Between a robot's forearm-roll gear and its forearm we need a spacer link, 450 a year, for indoor use. Measured forward from the gear's output face, the gear offers a Ø94 spigot, six M6 on Ø80, a 6 mm pin on that circle and grease ports 40 to either side of the axis; the forearm, 138 wide and 126 high, joins at 149 with six M6 on Ø66 and two 6 mm dowels. Cables pass through the middle in a tube with a Ø52 flange, the elbow's front lies 4 behind the datum with a 6 mm setting hole 84 below the axis, the gear must be greased with everything in place, and hard braking at the elbow bends the link with about 470 N m while the gear twists it with up to 127.

Strength hardly sizes this link. A box of 138 × 126 with 6 mm sides and about 7 mm top and bottom has a section modulus near 120,000 mm³, so 470 N m gives about 4 MPa. The wall is what sand casting in A356 fills reliably, and the outside simply continues the forearm.

The ends do the work. The rear wall is 16 mm thick under the gear's screws, and its Ø58 hole clears the tube's flange. Those screws go in from the front, through six Ø11 holes in the front wall, before the forearm covers them. The forearm's threads sit between these holes.

Drilled ways lead from the gear's ports to both sides. The right one ends in a recess 16 wide and 8 deep, so the nipple stays inside the outline yet takes a grease coupler. A lug below carries the setting hole.

The model, in FreeCAD:

```python
"""Forearm extension.

x points forward, y to the left and z up. The origin is where the forearm-roll axis (J4) meets the wrist's bending axis, so the gear's output face lies at x = -419.
"""

import math
import FreeCAD as App
import Part
from FreeCAD import Vector

FOREARM_LENGTH = 690
DRAFT = 1
LEAD_IN = 0.5
PLAY = 0.015
PITCH = {5: 0.8, 6: 1}
TAP_DRILL = {5: 4.2, 6: 5}
CLEAR = {6: 6.6}


def ring(pcd, count, start=0):
    return [(pcd / 2 * math.cos(a), pcd / 2 * math.sin(a)) for a in (math.radians(start + 360 * k / count) for k in range(count))]


def oblong(u0, u1, v0, v1, r=0):
    return [(u0 + r, v0 + r, r), (u1 - r, v0 + r, r), (u1 - r, v1 - r, r), (u0 + r, v1 - r, r)]


R4_OUT_D, R4_OUT_PCD, R4_OUT_COUNT, R4_OUT_M = 94, 80, 6, 6
OUTPUT_PIN = (6, ring(80, 1, 60)[0])  # diamond pin; it clocks the link on its output
GREASE_PORTS = ring(80, 2)
OUTPUT_FACE = 271  # along the joint's axis
ZERO_AT = (0, -84)
ZERO_LUG = [(-6, -82, 12), (0, -82.2, 12), (6, -82, 12), (46, -76, -16), (52, -58, 0), (-52, -58, 0), (-46, -76, -16)]  # seen along J4, on elbow and extension alike
EXTENSION_REAR = -421.5
FOREARM_REAR = -270
FORE_HALF = 69
FORE_HIGH = 63
FORE_WALL = 6
FORE_BOLTS, FORE_DOWELS = ring(66, 6), [(52, 20), (-52, 0)]
J4_NIPPLE_AT, J4_NIPPLE_SINK, J4_NIPPLE_ROOM = (-412, 0), 8, 16  # the recess takes a grease coupler and a socket
EXTENSION_BORE, EXTENSION_GRIP = 58, 16
WAYS = {"+X": Vector(1, 0, 0), "-X": Vector(-1, 0, 0), "+Y": Vector(0, 1, 0), "-Y": Vector(0, -1, 0)}
SLOPE = math.tan(math.radians(DRAFT))


def spot(way, level, at=(0, 0)):
    """The point (u, v) on the face that looks along way."""
    u, v = at
    return Vector(level, u, v) if way[1] == "X" else Vector(u, level, v)


def tangents(outline):
    """The outward direction, as an angle, of the straight that leaves each circle."""
    return [math.atan2(b[1] - a[1], b[0] - a[0]) - math.acos((a[2] - b[2]) / math.hypot(b[0] - a[0], b[1] - a[1])) for a, b in zip(outline, outline[1:] + outline[:1])]


def corners(outline):
    """Start, middle and end of the arc on each circle."""
    out, angles = [], tangents(outline)
    for (u, v, r), a, b in zip(outline, angles[-1:] + angles, angles):
        sweep = (b - a) % math.tau if r >= 0 else -((a - b) % math.tau)
        out.append([(u + r * math.cos(a + sweep * f), v + r * math.sin(a + sweep * f)) for f in (0, 0.5, 1)])
    return out


def prism(outline, x0, x1):
    """The outline, in y and z, extruded from x0 to x1."""
    arcs = [[Vector(x0, u, v) for u, v in arc] for arc in corners(outline)]
    edges = []
    for (_, _, r), arc, following in zip(outline, arcs, arcs[1:] + arcs[:1]):
        if r:
            edges.append(Part.Arc(*arc).toShape())
        edges.append(Part.LineSegment(arc[2], following[0]).toShape())
    return Part.Face(Part.Wire(edges)).extrude(Vector(x1 - x0, 0, 0))


def drill_point(d):
    return d / 2 * math.tan(math.radians(20))


def drilled(way, level, points, d, depth, core=None, deep=None):
    """Holes of diameter d, which may go on deeper at the core diameter, with the drill's point."""
    into = WAYS[way] * -1
    tools = []
    for p in points:
        mouth = spot(way, level, p)
        tool = [Part.makeCylinder(d / 2, depth + 0.5, mouth - into * 0.5, into)]
        tip_d, tip = d, depth
        if core:
            tool.append(Part.makeCylinder(core / 2, deep - depth, mouth + into * depth, into))
            tip_d, tip = core, deep
        tool.append(Part.makeCone(tip_d / 2, 0, drill_point(tip_d), mouth + into * tip, into))
        tools.append(tool[0].fuse(tool[1:]).removeSplitter())
    return tools


def reamed(way, level, points, d, depth):
    return drilled(way, level, points, d, depth, round(d) - 0.2, depth + 2)


def taps(way, level, points, d, depth):
    return drilled(way, level, points, d, depth, TAP_DRILL[d], depth + 3 * PITCH[d])


def fore_section(x0, x1):
    """A length of the forearm's full section, crowned for draft."""
    u, v, r = FORE_HALF - 8, FORE_HIGH - 9, 8
    crown = v + u * SLOPE
    return prism([(-u, -v, r), (0, -crown, r), (u, -v, r), (u, v, r), (0, crown, r), (-u, v, r)], x0, x1)


def zero_lug():
    """The lug under the rear end, its sloping front parted at y = 0 and drafted both ways."""
    half = 55
    outward = Vector(54, 0, -36).normalize()
    low = Vector(-416, 0, -110) + outward * (1 + half * SLOPE)
    high = Vector(-380, 0, -56) + outward * (1 + half * SLOPE)
    parting = [Vector(-430, 0, low.z), low, high, Vector(-430, 0, high.z), Vector(-430, 0, low.z)]
    left, right = (Part.Face(Part.makePolygon(parting)).extrude(Vector(0, side * half, 0) - outward * (half * SLOPE)) for side in (1, -1))
    return prism(ZERO_LUG, EXTENSION_REAR, -370).common(left.fuse(right))


def cast_extension():
    body = fore_section(EXTENSION_REAR, FOREARM_REAR).fuse(zero_lug()).removeSplitter()
    core = prism(oblong(FORE_WALL - FORE_HALF, FORE_HALF - FORE_WALL, -56, 56, 8), EXTENSION_REAR + EXTENSION_GRIP + 5, FOREARM_REAR - 13)
    core = core.makeFillet(5, [e for e in core.Edges if e.BoundBox.XLength < 1])
    prints = [Part.makeCylinder(EXTENSION_BORE / 2, 35 - 390 - EXTENSION_REAR, Vector(-390, 0, 0), WAYS["-X"]),
              Part.makeCylinder(50 / 2, FOREARM_REAR + 35 + 300, Vector(-300, 0, 0), WAYS["+X"])]
    return body.cut(core.fuse(prints)).removeSplitter()


face = OUTPUT_FACE - FOREARM_LENGTH
output_screws = ring(R4_OUT_PCD, R4_OUT_COUNT, 180 / R4_OUT_COUNT)
forward = WAYS["+X"]

piece = cast_extension()

# pry notch
notch = Part.makeBox(9, 4, 16, Vector(FOREARM_REAR - 3, -FORE_HALF - 1, -14))
notch = notch.makeFillet(2.2, [e for e in notch.Edges if e.BoundBox.YLength > 1])

# screw seats
seats = Part.makeCylinder((R4_OUT_PCD + 12) / 2, 4, Vector(face + EXTENSION_GRIP, 0, 0), forward)
piece = piece.cut([notch, seats])

# output pilot
r = R4_OUT_D / 2
lead_in = Part.makeCone(r + LEAD_IN, r, LEAD_IN, Vector(EXTENSION_REAR, 0, 0), forward)
pilot = Part.makeCylinder(r, face - EXTENSION_REAR - LEAD_IN, Vector(EXTENSION_REAR + LEAD_IN, 0, 0), forward)

# nipple seat
nipple_seat = Part.makeCylinder(J4_NIPPLE_ROOM / 2, J4_NIPPLE_SINK + 1, spot("-Y", -FORE_HALF - 1, J4_NIPPLE_AT), WAYS["+Y"])
piece = piece.cut([lead_in.fuse(pilot), nipple_seat])

# output screws, output pin and zeroing hole
pin_d, pin_at = OUTPUT_PIN
tools = drilled("-X", face, output_screws, CLEAR[R4_OUT_M], EXTENSION_GRIP + 1)
tools += reamed("-X", face, [pin_at], pin_d + 2 * PLAY, 7)
tools += reamed("-X", EXTENSION_REAR, [ZERO_AT], 6, 26)

# driver access, forearm screws and dowels
tools += drilled("+X", FOREARM_REAR, output_screws, 11, 14)
tools += taps("+X", FOREARM_REAR, FORE_BOLTS, 6, 15)
tools += reamed("+X", FOREARM_REAR, FORE_DOWELS, 6, 8)
piece = piece.cut(tools)

# grease ways, each with its tapped port
piece = piece.cut(drilled("-X", face, GREASE_PORTS, 3, J4_NIPPLE_AT[0] - face + 1))
ports = []
for way, level in (("-Y", J4_NIPPLE_SINK - FORE_HALF), ("+Y", FORE_HALF)):
    ports += drilled(way, level, [J4_NIPPLE_AT], 5, 6.5, TAP_DRILL[5], abs(level) - GREASE_PORTS[0][0] + 1)
piece = piece.cut(ports)

result = piece.removeSplitter()
Part.show(result)
```
